- A wafer robot's turning drive stands on this shelf, which rides up and down with the lift's carriage.
- Datum: the drive's axis, with z 0 at its base; y runs toward the carriage.
- Carriage: upright face at y 42, 92 wide. M4 screws come through it at x -36, 0 and 36, z -6.
- Drive: 80 across, with four M4 threads in its base on a 70 circle, at 45° to the axes.
- Wires leave the drive downward near its axis; keep 28 across open.
- A cable bracket hangs below, on M3 screws at (±14.7, -14.7).
- The housing leaves a radius of 100 free.
- Load: if the mast jams, the lift pushes for a moment with 1,350 N along the axis. The stretched arm adds about 6 N m (estimate).
- 60 a year, inside a closed housing.

This is a short cantilever: the drive's axis lies 42 in front of the only face that holds it. A plate of 6061, 12 thick and milled all round, is enough, with no rib to get in the way of the wires.

At the carriage the worst moment is 1,350 × 42 + 6,000 = 62,700 N mm. The section there is 92 × 12, so the stress is 62,700 / 2,208 = 28 MPa.

Three M4 threads run 15 deep into the rear edge, at mid height. Their screws are the weak point: 62,700 / (3 × 6) = 3,500 N each, when a stainless M4 yields at about 3,900.

In plan the shelf is as wide as the carriage, and ends in front in a half circle of radius 46, 6 more than the drive's. Four plain holes let screws up into the drive.

The middle is open by 30 for plug and loom, and two M3 threads in front of it take the cable bracket.

CAD program (OpenSCAD, mm):

```openscad
// Lift shelf. The turning actuator stands on it.
// x and y run from the drive's axis, but z from the machine's floor: the drive's base is at z 528.

$fn = 96;
eps = 0.01;

function circle_of(radius, count, start = 0) =
    [for (k = [0 : count - 1])
        let (angle = start + 360 * k / count)
        radius * [cos(angle), sin(angle)]];

CLEAR_4 = 4.5;
SADDLE_L = 100;
SADDLE_W = 92;
STAGE_H = 54;
LIFT_SADDLE = 164;
SPINE_Y = 106;
LIFT_Z = 414;
CARRIAGE_Z = LIFT_Z + LIFT_SADDLE;
TURN_DRIVE_CASE_HOLES = circle_of(35, 4, 45);
REACH_DRIVE_CASE_HOLES = circle_of(20.75, 4, 45);
BRACKET_SCREWS = [for (k = [2, 3]) REACH_DRIVE_CASE_HOLES[k]];
TURN_DRIVE_Z = CARRIAGE_Z - SADDLE_L / 2;
CARRIAGE_T = 10;
LIFT_SHELF_T = 12;
LIFT_SHELF_SCREWS = [-36, 0, 36];

rear = SPINE_Y - STAGE_H - CARRIAGE_T;
radius = SADDLE_W / 2;

module outline() {
    intersection() {
        union() {
            circle(r = radius, $fn = 192);
            translate([-radius, 0]) square([2 * radius, rear]);
        }
        translate([-radius, -radius]) square([2 * radius, radius + rear]);
    }
}

module holes(d, at = [[0, 0]]) {
    for (point = at)
        translate(point) circle(d = d);
}

difference() {
    translate([0, 0, TURN_DRIVE_Z - LIFT_SHELF_T])
        linear_extrude(height = LIFT_SHELF_T)
            difference() {
                outline();
                holes(CLEAR_4, TURN_DRIVE_CASE_HOLES);
                holes(30);
                holes(3, BRACKET_SCREWS);
            }

    for (x = LIFT_SHELF_SCREWS)
        translate([x, rear + eps, TURN_DRIVE_Z - LIFT_SHELF_T / 2])
            rotate([90, 0, 0])
                cylinder(d = 4, h = 15 + eps);
}
```
